- Pivot for a drone arm that folds down by 90 degrees and must stay where it is put, by friction.
- Datum: middle of the joint, z along the pivot, which lies level; "upper" and "lower" mean toward +z and -z.
- Arm barrel: z = -23.3 to 23.3, bore 8 mm. A bronze washer, 8.2 x 14 x 0.5 mm, lies on each end.
- Cast cheeks: 4 mm thick, inner faces at z = ±23.8. The upper has a 12 mm hole, the lower an 8 mm hole.
- Below the lower cheek: a disc-spring stack 3.7 mm high with an 8.2 mm bore, set to 3.7 kN, then an M8 lock nut 9.2 mm high.
- Friction needed: more than 5.8 N m. Flight loads are taken by a separate lock.
- The cheeks must not be drawn together.
- Wet with spray and rinsing water.
- 20,000 a year.

A usual bolt head outside the upper cheek would pull both cheeks inward with 3.7 kN. So the head goes through that cheek: it is 11.9 mm across, turns in the 12 mm hole as a journal, and presses straight on the washer. The force then runs through barrel, washers, lower cheek and springs, and spares the upper cheek.

The shank is 7.95 mm for the 8 mm bores. From head to tip it measures 67 mm, which takes the joint, springs and nut and leaves about 2.5 mm beyond. The M8 thread is 12.5 mm long and starts outside the lower cheek, so the cheek bears on plain shank. Tension in the thread is 3,700 N / 36.6 mm² = 101 MPa.

The head is 6 mm high with a 6 mm hexagon socket 3.5 deep, since a round head gives a spanner no hold. Stainless 304 resists the rinsing. Cold heading forms head and socket from wire at this number, and the thread is rolled.

The part in CadQuery (millimetres):

```python
"""Pivot bolt. Its head is a journal in one cheek, and draws the arm's barrel against the other between two friction washers, which hold the unlocked arm up.
Here z = 0 is the underside of the head, which lies at z = 23.8 from the middle of the joint."""

import math
import cadquery as cq

PIN_D = 8
PIN_PLAY = 0.05
PIVOT_HEAD_D = 12
PIVOT_HEAD_H = 6
PIVOT_LENGTH = 67
PIVOT_THREAD = 12.5
PIVOT_KEY, PIVOT_KEY_DEPTH = 6, 3.5


def hexagon(flats, h0, h1):
    r = flats / math.sqrt(3)
    return cq.Workplane("XY", origin=(0, 0, h0)).polygon(6, 2 * r).extrude(h1 - h0)


def pivot_profile(tip):
    """The pivot bolt, with its threaded end so thick."""
    r, head, run_out = (PIN_D - PIN_PLAY) / 2, (PIVOT_HEAD_D - 2 * PIN_PLAY) / 2, PIVOT_THREAD - PIVOT_LENGTH
    return [(0, -PIVOT_LENGTH), (3.2, -PIVOT_LENGTH), (tip / 2, tip / 2 - 3.2 - PIVOT_LENGTH), (tip / 2, run_out), (r, run_out + 0.1), (r, 0),
            (head, 0), (head, PIVOT_HEAD_H - 0.6), (head - 0.6, PIVOT_HEAD_H), (0, PIVOT_HEAD_H)]


bolt = (
    cq.Workplane("XZ")
    .polyline(pivot_profile(PIN_D))
    .close()
    .revolve(360, (0, 0, 0), (0, 1, 0))
    .cut(hexagon(PIVOT_KEY, PIVOT_HEAD_H - PIVOT_KEY_DEPTH, PIVOT_HEAD_H))
)

result = bolt
```
